- A planet gear for the fast stage of a robot joint's reducer.
- It meshes with a 32-tooth sun, shift +0.4, at a centre distance of 36, and with a fixed ring of 112 teeth, shift -0.4. Module 1, 20°.
- Play per mesh: about 0.07.
- Datum: the carrier's plate. A fixed lid lies at 6.8.
- It runs on a ball bearing, 15 × 24 × 5, from 0.8 to 5.8, whose inner ring is held on the carrier. The bearing must also stop the gear from drifting toward the lid.
- A stud shoulder 17.5 across fills the middle from 0 to 0.8.
- Peak load: 463 N at each mesh and 926 N on the bearing.
- 1,235 rpm on its bearing, in grease.
- Yearly need: 1,200.

The sun and the centre distance call for 40 teeth with a shift of -0.4; thinning them by 0.035 gives half of each mesh's play.

The load is light, so the gear need be little wider than its bearing. At 5.5 it carries 463 / 5.5 = 84 N per mm. The extra 0.5 forms a lip on the carrier's side, with a 22 mm opening. It bears on the outer ring, so the gear cannot move toward the lid, and it clears the stud's shoulder by more than 2 all round.

The bearing's seat is 23.99, a light press. Between it and the roots stand 6.4 of solid metal, so pressing hardly spreads the teeth, and I leave the rim without holes.

I turn it from 16MnCr5, hob it, case-harden it for the flanks, and grind the seat afterwards.

The model, in CadQuery:

```python
"""First planet. z = 0 is its face on the carrier's side, 0.3 above the carrier's plate; z rises toward the lid."""

import math
import cadquery as cq

TIGHT = 0.01  # a bearing's seat in steel, N7
EDGE = 0.3


def at(radius, angle):
    """A point on a circle about the axis."""
    return radius * math.cos(math.radians(angle)), radius * math.sin(math.radians(angle))


PLANET_BEARING = (15, 24, 5)
MODULE, PRESSURE_ANGLE = 1, 20
PLANET_TEETH = 40
SHIFT = 0.4  # plus on the sun, so that its roots clear its own 30 mm shank; minus on planets and ring
BACKLASH = 0.035  # off each gear's teeth: 8 arcmin at the output, and 12 with the play of the planets' bearings
PLANET_TIP_D = MODULE * (PLANET_TEETH + 2 - 2 * SHIFT)
FIRST_FACE = 5.5
PLANET_SEAT_D = PLANET_BEARING[1] - TIGHT
PLANET_LIP, PLANET_LIP_D = FIRST_FACE - PLANET_BEARING[2], 22
FIRST_PLANET = [
    (PLANET_LIP_D / 2, 0),
    (PLANET_TIP_D / 2 - EDGE, 0), (PLANET_TIP_D / 2, EDGE),
    (PLANET_TIP_D / 2, FIRST_FACE - EDGE), (PLANET_TIP_D / 2 - EDGE, FIRST_FACE),
    (PLANET_SEAT_D / 2 + EDGE, FIRST_FACE), (PLANET_SEAT_D / 2, FIRST_FACE - EDGE),
    (PLANET_SEAT_D / 2, PLANET_LIP), (PLANET_LIP_D / 2, PLANET_LIP)]


def flank(teeth, shift, thinning, root_d, tip_d):
    """An involute flank from root to tip, as (radius, degrees from the tooth's middle)."""
    pressure = math.radians(PRESSURE_ANGLE)
    base = MODULE * teeth / 2 * math.cos(pressure)
    half = (math.pi / 2 + 2 * shift * math.tan(pressure) - thinning / MODULE) / teeth + math.tan(pressure) - pressure
    first, last = (math.sqrt(max((d / 2 / base) ** 2 - 1, 0)) for d in (root_d, tip_d))
    rolls = [first + (last - first) * k / 4 for k in range(5)]
    return [(base * math.hypot(1, t), math.degrees(half - t + math.atan(t))) for t in rolls]


def gear_outline(teeth, shift, thinning, root_d, tip_d):
    """External teeth, with radial flanks below the base circle."""
    side = flank(teeth, shift, thinning, root_d, tip_d)
    foot, pitch = side[0][1], 360 / teeth
    outline = cq.Workplane("XY").moveTo(*at(root_d / 2, -foot))
    for k in range(teeth):
        middle = pitch * k
        rising = [at(r, middle - a) for r, a in side]
        falling = [at(r, middle + a) for r, a in reversed(side)]
        outline = (
            outline.lineTo(*rising[0])
            .spline(rising[1:], includeCurrent=True)
            .threePointArc(at(tip_d / 2, middle), falling[0])
            .spline(falling[1:], includeCurrent=True)
            .lineTo(*at(root_d / 2, middle + foot))
            .threePointArc(at(root_d / 2, middle + pitch / 2), at(root_d / 2, middle + pitch - foot))
        )
    return outline.close()


teeth = gear_outline(
    PLANET_TEETH, -SHIFT, BACKLASH,
    MODULE * (PLANET_TEETH - 2.5 - 2 * SHIFT), MODULE * (PLANET_TEETH + 2.2 - 2 * SHIFT),
).extrude(FIRST_FACE)

planet = (
    cq.Workplane("XZ")
    .polyline(FIRST_PLANET)
    .close()
    .revolve(360, (0, 0, 0), (0, 1, 0))
    .intersect(teeth)
)

result = planet
```
